We need the chassis of a small solar toy car that pupils build, 50,000 a year. Take the middle of the chassis as datum, x across and y forward.

Four axle supports sit underneath, each held by two M2 screws from above with 3.7 mm heads. The screws are at x = ±12.25, y = ±22.5 and ±27.5. The axles lie at y = ±25, 3.9 mm below the underside.

On top, an adhesive pad of 20 x 22 mm (x by y) carries the solar panel, centred at y = 5.3. Another of 11 x 10 mm carries the motor, centred at x = -2.5, y = -16.1. Both need a flat deck. A 23.2 mm gear on the rear axle turns beside the left edge, from x = -16.05 outward.

A child's hand puts 50 N on the panel. Pupils should see the axles from above. The motor is very weak, so every gram counts.

The pupils must see through it, so it is tinted acrylic, injection moulded at this volume. It is a flat plate of 61 x 30 x 2 mm. At the underside that leaves 1.65 mm of material outside the screw holes at the sides and 1.9 mm at the ends, and the left edge clears the gear by about 1 mm.

A window of 29 x 10 mm saves 0.7 g. The panel's pad bridges it and sticks to a 5 mm strip on each side. The two remaining rails are 10 mm wide. A centred hand bends them with 466 N mm: over 13.3 mm³ that is 35 MPa, half of what acrylic bears. It would crack at about 100 N.

The screw holes are 2.2 mm, with a lead-in of only 0.1 mm so that the heads keep their bearing face. Outline and window have 1° of draft, and the mould parts at the underside.

The model, in CadQuery:

```python
"""Plate."""

import cadquery as cq

DRAFT = 1.0
WHEELBASE = 50.0
PLATE_L, PLATE_W, PLATE_T, PLATE_R = 61.0, 30.0, 2.0, 2.0
WINDOW_L, WINDOW_W, WINDOW_R, WINDOW_Y = 29.0, 10.0, 2.0, 4.0
SCREW_SPAN, SCREW_PITCH, SCREW_HOLE = 24.5, 5.0, 2.2
SCREW_LEAD_IN = 0.1  # small, so that the head keeps its bearing face
FRONT_Y, REAR_Y = WHEELBASE / 2, -WHEELBASE / 2
SCREW_PLACES = [(x, y + dy) for y in (FRONT_Y, REAR_Y) for x in (-SCREW_SPAN / 2, SCREW_SPAN / 2) for dy in (SCREW_PITCH / 2, -SCREW_PITCH / 2)]

window = (
    cq.Workplane("XY", origin=(0, WINDOW_Y, 0))
    .placeSketch(cq.Sketch().rect(WINDOW_W, WINDOW_L).vertices().fillet(WINDOW_R))
    .extrude(PLATE_T, taper=-DRAFT)
)

plate = (
    cq.Workplane("XY")
    .placeSketch(cq.Sketch().rect(PLATE_W, PLATE_L).vertices().fillet(PLATE_R))
    .extrude(PLATE_T, taper=DRAFT)
    .cut(window)
    .faces(">Z")
    .workplane(origin=(0, 0, PLATE_T))
    .pushPoints(SCREW_PLACES)
    .cskHole(SCREW_HOLE, SCREW_HOLE + 2 * SCREW_LEAD_IN, 90)
)

result = plate
```
